This link joins a robot's shoulder and elbow axes, 614 mm apart. Sideways (y) from the robot's middle plane, the shoulder reducer's output face is at 50 mm (Ø118 pilot, eight M10 on Ø92) and the elbow's at 64 mm (Ø100, eight M8 on Ø76); each has an 8 mm dowel on its screw circle. Ducts turn past from y 160. Their Ø76 liners reach in to y 142 at both axes, and a 14 mm cable bundle runs between them, guarded from knocks. Peak torques are 1,029 and 612 N m, and the base axis can twist the upright link with up to 735 N m. Buffers of Ø40, at y 118 near the shoulder and y 124 near the elbow, meet its long edges. It must strike a Ø22 pin that stands 106 mm from the shoulder axis and ends at y 50, and hold a Ø16 pin as the elbow's last stop. 1,500 a year; light weight matters.

Twist and a guarded cable both ask for a closed box, so the arm is cast in A356 in sand, with a core through its length. The box is about 110 mm wide and 58 mm deep, with walls of 9 to 12 mm. Even at the lower hand hole its section modulus is about 71,000 mm³, so 1,029 N m gives 14.5 MPa. If the side walls alone took the twist of 735 N m there, it would put about 8 kN on each, and over the hole's 70 mm bend it to about 40 MPa, still well under the alloy's yield.

Both reducer pilots are bored from the same side, which keeps the axes parallel. The webs behind them are 20 mm thick under the screws. On the outer side the hubs open to Ø116 and Ø96 for the liners, and the face ends at y 156, 4 mm clear of the ducts.

Two hand holes of 54 × 70 mm let a fitter reach the cable. The wall toward the robot's middle guards it, with no opening but tapped holes of M8 and less. Two Ø28 mm portholes over the cable and four slots 13 mm wide beside it would save only 0.1 kg there, and leave it open to knocks. The long edge runs straight where the buffer near the shoulder meets it. A striker on the shoulder hub starts at y 38, so it overlaps the steel pin by 12 mm, and an ear beside the elbow holds the other pin.

The part in build123d (millimetres):

```python
"""Lower arm."""

from functools import cache
from math import acos, atan2, cos, degrees, dist, pi, radians, sin, tan
from typing import NamedTuple
from build123d import *

class Side(NamedTuple):
    """A plane square to an axis, seen from outside. Places on it are the two other coordinates, in the order x, y, z."""
    axis: int
    sign: int
    level: float

    @property
    def normal(self):
        return Vector(*(self.sign * (k == self.axis) for k in range(3)))

    @property
    def plane(self):
        return (Plane.YZ.offset(self.level), Plane.XZ.offset(-self.level), Plane.XY.offset(self.level))[self.axis]

    def lifted(self, height):
        return self._replace(level=self.level + self.sign * height)

    def point(self, u=0, v=0):
        return Vector(*(u, v)[:self.axis], self.level, *(u, v)[self.axis:])

    def at(self, u=0, v=0):
        return Plane(self.point(u, v), x_dir=(0, 0, 1) if self.axis == 0 else (1, 0, 0), z_dir=self.normal).location


def far(y): return Side(1, 1, y)


def near(y): return Side(1, -1, y)


def top(z): return Side(2, 1, z)


class Cut(NamedTuple):
    """A machined feature. A milled one has its floor on the side; a hole has its mouth there."""
    kind: str
    name: str
    side: Side
    spots: tuple = ((0, 0),)
    d: float = 0
    depth: float = 0
    outline: tuple = ()
    pitch: float = 0


PITCH = {3: 0.5, 4: 0.7, 5: 0.8, 6: 1, 8: 1.25, 10: 1.5, 12: 1.75}  # ISO coarse threads
CLEAR = {3: 3.4, 4: 4.5, 5: 5.5, 6: 6.6, 8: 9, 10: 11}  # ISO 273 clearance holes
CENTRE = ((0, 0),)
BORING_HEAD, MILLED_PLAY = 100, 0.05  # a larger pilot is milled round, and is wider by half the scatter of that


def faced(name, side, outline=()): return Cut("pocket" if outline else "face", name, side, outline=outline)


def sunk(name, side, d, spots=CENTRE): return Cut("recess", name, side, spots, d)


def bored(name, side, d, spots=CENTRE): return Cut("bore", name, side, spots, d + MILLED_PLAY * (d > BORING_HEAD))


def drilled(name, side, spots, d, depth): return Cut("drill", name, side, spots, d, depth)


def reamed(name, side, spots, d, depth): return Cut("ream", name, side, spots, d, depth)


def tapped(name, side, spots, m, depth, pitch=0): return Cut("tap", name, side, spots, m, depth, pitch=pitch or PITCH[m])


def lead_in(name, side, d, spots=CENTRE): return Cut("chamfer", name, side, spots, d, LEAD_IN)


def polar(radius, angle, centre=(0, 0)):
    return centre[0] + radius * cos(radians(angle)), centre[1] + radius * sin(radians(angle))


def ring_of(count, circle, start=0, centre=(0, 0)):
    return [polar(circle / 2, start + 360 * k / count, centre) for k in range(count)]


def grid(us, vs):
    return [(u, v) for u in us for v in vs]


def rounded(*corners):
    """An outline through corners (u, v) or (u, v, radius): for each a point, or the three points of its arc."""
    out = []
    for before, here, after in zip(corners[-1:] + corners[:-1], corners, corners[1:] + corners[:1]):
        p = Vector(here[:2])
        a, b = (Vector(before[:2]) - p).normalized(), (Vector(after[:2]) - p).normalized()
        half, r = acos(max(-1, a.dot(b))) / 2, sum(here[2:])
        arc = (p + a * (r / tan(half)), p + (a + b).normalized() * (r / sin(half) - r), p + b * (r / tan(half))) if r else (p,)
        out.append(tuple((q.X, q.Y) for q in arc))
    return tuple(out)


def belted(*circles):
    """An outline drawn taut, anticlockwise, round circles (u, v, radius); one with a negative radius presses it in."""
    normals = [atan2(b[1] - a[1], b[0] - a[0]) - acos((a[2] - b[2]) / dist(a[:2], b[:2])) for a, b in zip(circles, circles[1:] + circles[:1])]
    out = []
    for (u, v, r), start, end in zip(circles, normals[-1:] + normals[:-1], normals):
        turn = (end - start) % (2 * pi) - 2 * pi * (r < 0)
        out.append(tuple(polar(r, degrees(start + turn * f), (u, v)) for f in (0, 0.5, 1)))
    return tuple(out)


def box(u0, u1, v0, v1, r=0): return rounded((u0, v0, r), (u1, v0, r), (u1, v1, r), (u0, v1, r))


def slot(a, b, width): return belted((*a, width / 2), (*b, width / 2))


def disc(d, centre=(0, 0)): return tuple(tuple(polar(d / 2, a + k, centre) for k in (0, 90, 180)) for a in (10, 190))


class Cycloidal(NamedTuple):
    """A two-stage cycloidal reducer. Its case seats on z = 0, the motor lies below and the output face above."""
    flange: float
    flange_t: float
    spigot: float
    spigot_l: float
    circle: float
    screw: int
    output: float
    output_z: float
    output_circle: float
    output_screw: int
    module: float
    pin_circle: float
    pin: float
    throw: float

    @property
    def motor_z(self): return -self.spigot_l - 46
    @property
    def pilot_l(self): return self.spigot_l + 1
    @property
    def crank_x(self): return self.module * (SUN_TEETH + PLANET_TEETH) / 2
    @property
    def disc_t(self): return self.flange_t / 2 - 2
    @property
    def case_holes(self): return ring_of(16, self.circle, 11.25)
    @property
    def output_holes(self): return ring_of(8, self.output_circle, 22.5)

    def dowel(self, centre=(0, 0)): return polar(self.output_circle / 2, 0, centre)


ARM_LENGTH = 614
J3_AT = (0, ARM_LENGTH)
WORLD = Location()
DRAFT = 1.1
STOCK = 2.5
LEAD_IN = 0.5
BOND = 0.03  # play of a seat that takes retaining compound
LARGE = Cycloidal(flange=159, flange_t=22, spigot=135, spigot_l=12, circle=147, screw=6, output=118, output_z=42,
                  output_circle=92, output_screw=10, module=1, pin_circle=112, pin=5, throw=1)
SMALL = Cycloidal(flange=133, flange_t=20, spigot=113, spigot_l=10, circle=123, screw=5, output=100, output_z=38,
                  output_circle=76, output_screw=8, module=0.8, pin_circle=92, pin=4, throw=0.8)
SUN_TEETH = 16
PLANET_TEETH = 48
CARRIER_DOWEL = (8, 20)
CLIP_REACH = 6.5
ARM_TRUNK_D = 14
PLUG_THREAD = dict(m=10, depth=10, pitch=1)


def grease_port(side, spot, depth, bore=9):
    return [sunk("seat of a grease plug", side, 16, [spot]), drilled("grease way", side, [spot], bore, depth), tapped("grease port", side, [spot], **PLUG_THREAD)]


def carrier_seat(size, floor, centre=(0, 0)):
    return [sunk("seat of the O-ring", floor.lifted(-1.5), 16, [centre]), reamed("dowel hole", floor, [size.dowel(centre)], CARRIER_DOWEL[0], 12)]


J2_MOTOR_Y = -50
J2_SEAT = J2_MOTOR_Y - LARGE.motor_z
ARM_HALF, ARM_IN, ARM_OUT, ARM_WALL, ARM_PANEL, ARM_FLOOR = 55, 92, 156, 10, 98, 109
ARM_HUB_R, ARM_HEAD_R, ARM_SKIRT_Y = 93, 68, 17
J2_OUTPUT_Y, ARM_WEB = J2_SEAT + LARGE.output_z, 20
J3_MOTOR_Y = -30
J3_SEAT = J3_MOTOR_Y - SMALL.motor_z
J3_OUTPUT_Y = J3_SEAT + SMALL.output_z
ARM_FLANK = [(ARM_HALF + 100, 118, -100), (ARM_HALF - 40, 478, 40), (ARM_HALF + 35, 514, -40)]
ARM_OUTLINE = belted((0, 0, ARM_HUB_R), *ARM_FLANK, (*J3_AT, ARM_HEAD_R), *((-x, z, r) for x, z, r in ARM_FLANK[::-1]))
ARM_RIBS, ARM_RIM_BOSSES = (225, 342), grid((-46, 46), (232, 333))
ARM_TAPS = grid((-32, 32), (178, 394))
ARM_PADS, ARM_PAD_Y, ARM_PAD_CROWN = [box(-21, 21, 195, 226, 5), box(-21, 21, 341, 373, 5)], 88, 34
ARM_MARK_Y, ARM_BOSS_Y, J3_BUFFER = 80, 56, (53, 541)
ARM_BOSS_ROWS = [(ARM_PANEL + 2, 37, 58, 182), (86, 28, 61, 163), (ARM_BOSS_Y, 22, 64, 146)]  # y, half width, from z, to z
ARM_OPENINGS = (116, 96)  # the harness leaves the hubs here
HAND_HOLES, HAND_HOLE, ARM_COVER_Y = (274, 430), box(-27, 27, -35, 35, 20), 153
ARM_COVER_SCREWS = grid((-33, 33), (-35, 35))
ARM_CLIP, ARM_EARTH = 252, (-20, 290)
J3_PIN = (16, 60)
J3_PIN_PROUD = 16
ARM_CEILING, ARM_ROOM_HALF = ARM_OUT - 12, ARM_HALF - ARM_WALL
ARM_ROOM_FLANK = [(ARM_ROOM_HALF + 100, 108, -100), (ARM_ROOM_HALF - 30, 470, 30), (ARM_ROOM_HALF + 34, 514, -40)]
ARM_ROOM = belted((0, 0, 78), *ARM_ROOM_FLANK, (*J3_AT, 56), *((-x, z, r) for x, z, r in ARM_ROOM_FLANK[::-1]))
ARM_RECESS = box(-47, 47, 100, 492, 12)
ARM_MARK = box(-24, 24, 470, 570, 10)
ARM_EAR = slot(J3_BUFFER, (30, 560), 28)
ARM_PORTS = [(far(y + ARM_WEB - 0.5), centre, ARM_WEB) for y, centre in ((J2_OUTPUT_Y, (0, 0)), (J3_OUTPUT_Y, J3_AT))]  # grease outlets
ARM_DOG = rounded((30, 60, 6), (60, 66, 6), (57, 100, 8), (30, 120, 6))
ARM_STRIKER, ARM_STRIKER_Y = rounded((-78, -15), (-119, -15, 5), (-119, 0, 8), (-78, 40)), 38  # meets the J2 stop pin
J3_OUTPUT_HOLES = [(u, ARM_LENGTH + v) for u, v in SMALL.output_holes]
ARM_CUTS = [
    faced("outer face", far(ARM_OUT)),
    *(faced("seat of a cover", far(ARM_COVER_Y), box(-80, 80, z - 44, z + 44, 10)) for z in HAND_HOLES),
    sunk("seat of the J2 screws", far(J2_OUTPUT_Y + ARM_WEB), 114),
    sunk("seat of the J3 screws", far(J3_OUTPUT_Y + ARM_WEB), 94, [J3_AT]),
    tapped("cover screws", far(ARM_COVER_Y), [(x, z + v) for z in HAND_HOLES for x, v in ARM_COVER_SCREWS], 4, 11),
    *(cut for port in ARM_PORTS for cut in grease_port(*port)),
    sunk("room for the J2 case", near(J2_OUTPUT_Y - 3), LARGE.flange + 5),
    bored("pilot of the J2 carrier", near(J2_OUTPUT_Y), LARGE.output),
    lead_in("lead-in", near(J2_OUTPUT_Y - 3), LARGE.output),
    sunk("face of the head", near(J3_OUTPUT_Y - 3), 124, [J3_AT]),
    bored("pilot of the J3 carrier", near(J3_OUTPUT_Y), SMALL.output, [J3_AT]),
    lead_in("lead-in", near(J3_OUTPUT_Y - 3), SMALL.output, [J3_AT]),
    drilled("J2 carrier screws", near(J2_OUTPUT_Y), LARGE.output_holes, CLEAR[10], ARM_WEB + 1),
    drilled("J3 carrier screws", near(J3_OUTPUT_Y), J3_OUTPUT_HOLES, CLEAR[8], ARM_WEB + 1),
    *carrier_seat(LARGE, near(J2_OUTPUT_Y)),
    *carrier_seat(SMALL, near(J3_OUTPUT_Y), J3_AT),
    tapped("holes in the rim", near(ARM_IN), ARM_RIM_BOSSES, 5, 8),
    tapped("holes at the J2 mark", near(ARM_BOSS_Y), [(0, 136), (13, 124), (-13, 124)], 4, 8),
    tapped("holes at the J3 mark", near(ARM_MARK_Y), [(0, 480), (14, 494), (-14, 494)], 4, 8),
    bored("socket of the J3 buffer pin", near(ARM_MARK_Y + J3_PIN[1] - J3_PIN_PROUD), J3_PIN[0] + BOND, [J3_BUFFER]),
    lead_in("lead-in", near(ARM_MARK_Y), J3_PIN[0], [J3_BUFFER]),
]
ARM_JIG_CUTS = [
    tapped("holes for the user's clamps", near(ARM_PANEL), ARM_TAPS, 8, 15),
    tapped("clip screw", near(ARM_PANEL), [(-ARM_TRUNK_D / 2 - CLIP_REACH, ARM_CLIP)], 5, ARM_FLOOR - ARM_PANEL + 2),
    tapped("hole beside the skirt", near(ARM_BOSS_Y), [(0, 98)], 4, 8),
    tapped("earth post", far(ARM_FLOOR), [ARM_EARTH], 4, 7.5),
]


def sketch(outline, plane=Plane.XY):
    edges = []
    for corner, following in zip(outline, outline[1:] + outline[:1]):
        if len(corner) == 3:
            edges.append(Edge.make_three_point_arc(*corner))
        if dist(corner[-1], following[0]) > 1e-6:
            edges.append(Edge.make_line(corner[-1], following[0]))
    if len(edges) == 2:
        edges = [Edge.make_circle(edges[0].radius, Plane(edges[0].arc_center, x_dir=polar(1, 10), z_dir=(0, 0, 1)))]
    return plane * Face(Wire(edges))


def pad(side, outline, height, edge=0, draft=DRAFT):
    """An outline raised from a side, with draft, and rounded at its top."""
    face = sketch(outline, side.plane)
    with BuildPart() as raised:
        extrude(face if face.normal_at().dot(side.normal) > 0 else -face, amount=height, taper=draft)
        if edge:
            fillet(raised.faces().sort_by(Axis((0, 0, 0), side.normal))[-1].edges(), edge)
    return raised.part


def prism(side, outline, height, edge=0):
    return pad(side, outline, height, edge, draft=0)


def room(side, outline, height, edge):
    """A cored hollow, rounded at both ends."""
    with BuildPart() as hollow:
        add(prism(side, outline, height))
        ends = hollow.faces().sort_by(Axis((0, 0, 0), side.normal))
        fillet(ends[0].edges() + ends[-1].edges(), edge)
    return hollow.part


def spun(profile, place=WORLD):
    """A profile in radius and z, revolved about z."""
    with BuildPart() as body:
        revolve(sketch(profile, Plane.XZ), axis=Axis.Z)
    return place * body.part


def tube(outer, inner, z0, z1):
    return spun(box(inner / 2, outer / 2, z0, z1))


def rods(side, spots, d, height):
    return [side.at(*spot) * Solid.make_cylinder(d / 2, height) for spot in spots]


def drill_size(cut):
    """Diameter and depth of the drill that goes first."""
    if cut.kind == "tap":
        return round(cut.d - cut.pitch + 0.01, 1), cut.depth + 2 * cut.pitch
    return (round(cut.d - (0.5 if cut.d > 13 else 0.2), 1), cut.depth + 1) if cut.kind == "ream" else (cut.d, cut.depth)


def cutter(cut, reach=400):
    """The solids that a machined feature takes away."""
    if cut.kind in ("face", "pocket", "shoulder"):
        return [prism(cut.side, cut.outline or box(-900, 900, -900, 900), reach)]
    if cut.kind == "undercut":
        return [prism(cut.side.lifted(-cut.depth), cut.outline, cut.depth)]
    if cut.kind in ("recess", "bore", "hone", "line_bore"):
        return rods(cut.side, cut.spots, cut.d, cut.depth or reach)
    r = cut.d / 2
    if cut.kind == "spigot":
        shape = tube(reach, cut.d, 0, reach)
    elif cut.kind == "chamfer":
        shape = spun(rounded((0, 0), (r + cut.depth, 0), (r - cut.depth, -2 * cut.depth), (0, -2 * cut.depth)))
    else:
        d, depth = drill_size(cut)
        pilot = [(d / 2, -cut.depth), (d / 2, -depth)] if cut.kind != "drill" else []
        shape = spun(rounded((0, 3), (r, 3), (r, -cut.depth), *pilot, (0, -depth - d / 2 * tan(radians(20)))))
    return [cut.side.at(*spot) * shape for spot in cut.spots]


def machine(cuts, place=WORLD):
    """Cuts the features out of the part that is being built."""
    for kinds in (("face",), ("pocket", "shoulder", "undercut", "spigot"), ("recess", "bore", "hone", "line_bore", "chamfer"), ("drill", "ream", "tap")):
        if solids := [place * solid for cut in cuts if cut.kind in kinds for solid in cutter(cut)]:
            add(solids, mode=Mode.SUBTRACT)


@cache
def lower_arm_body():
    parting = near(ARM_OUT + STOCK)
    down_to = lambda y: parting.level - y
    crown = prism(top(0), disc(2 * ARM_PAD_CROWN, (0, ARM_PAD_Y + ARM_PAD_CROWN)), ARM_LENGTH)
    with BuildPart() as panel:
        add(pad(far(ARM_IN - 1), ARM_RECESS, ARM_PANEL - ARM_IN + 1, draft=20))
        add([pad(near(ARM_PANEL + 1), box(-60, 60, z - 5, z + 5), 9, draft=15) for z in ARM_RIBS], mode=Mode.SUBTRACT)
        add([pad(near(ARM_PANEL + 1), disc(22, spot), 9, draft=20) for spot in ARM_RIM_BOSSES], mode=Mode.SUBTRACT)
    with BuildPart() as boss:
        loft([sketch(box(-half, half, z0, z1, half / 2), near(y).plane) for y, half, z0, z1 in ARM_BOSS_ROWS])
        fillet(boss.faces().sort_by(Axis.Y)[0].edges(), 4)
    with BuildPart() as body:
        add(pad(parting, ARM_OUTLINE, down_to(ARM_IN), 3))
        add(panel.part, mode=Mode.SUBTRACT)
        add([pad(near(ARM_PANEL + 1), outline, 12, draft=10) & crown for outline in ARM_PADS])
        add(pad(near(ARM_PANEL + 1), disc(2 * ARM_HUB_R - 5), ARM_PANEL + 1 - ARM_SKIRT_Y, 2))  # skirt over the J2 reducer
        add(pad(near(ARM_PANEL + 1), disc(116, J3_AT), ARM_PANEL + 4 + STOCK - J3_OUTPUT_Y))
        add(boss.part)
        add(pad(near(ARM_PANEL + 1), ARM_MARK, ARM_PANEL + 1 - ARM_MARK_Y, 3, draft=6))
        add(pad(parting, ARM_EAR, down_to(ARM_MARK_Y), 2))  # ear for the J3 buffer
        add(pad(parting, ARM_DOG, down_to(74), 3))  # dog for a limit switch
        add(pad(parting, ARM_STRIKER, down_to(ARM_STRIKER_Y), 2))
    return body.part


@cache
def lower_arm_rooms():
    with BuildPart() as hollow:
        add(room(far(ARM_FLOOR), ARM_ROOM, ARM_CEILING - ARM_FLOOR, 3))
        add(rods(far(ARM_PANEL), [J3_BUFFER], 32, ARM_OUT - ARM_PANEL), mode=Mode.SUBTRACT)  # boss round the buffer pin
        add(room(far(J2_OUTPUT_Y + ARM_WEB + STOCK), disc(150), 55, 6))
        add(prism(far(ARM_CEILING - 10), disc(ARM_OPENINGS[0]), 55))
        add(prism(far(J3_OUTPUT_Y + ARM_WEB + STOCK), disc(ARM_OPENINGS[1], J3_AT), 100.5))
        add([Pos(0, 0, z) * prism(far(ARM_CEILING - 10), HAND_HOLE, 55) for z in HAND_HOLES])
    return [hollow.part, prism(near(J2_OUTPUT_Y - 3 - STOCK), disc(LARGE.flange), 55, 3)]


with BuildPart() as arm:
    add(lower_arm_body())
    add(lower_arm_rooms(), mode=Mode.SUBTRACT)
    machine(ARM_CUTS + ARM_JIG_CUTS)

result = arm.part
```
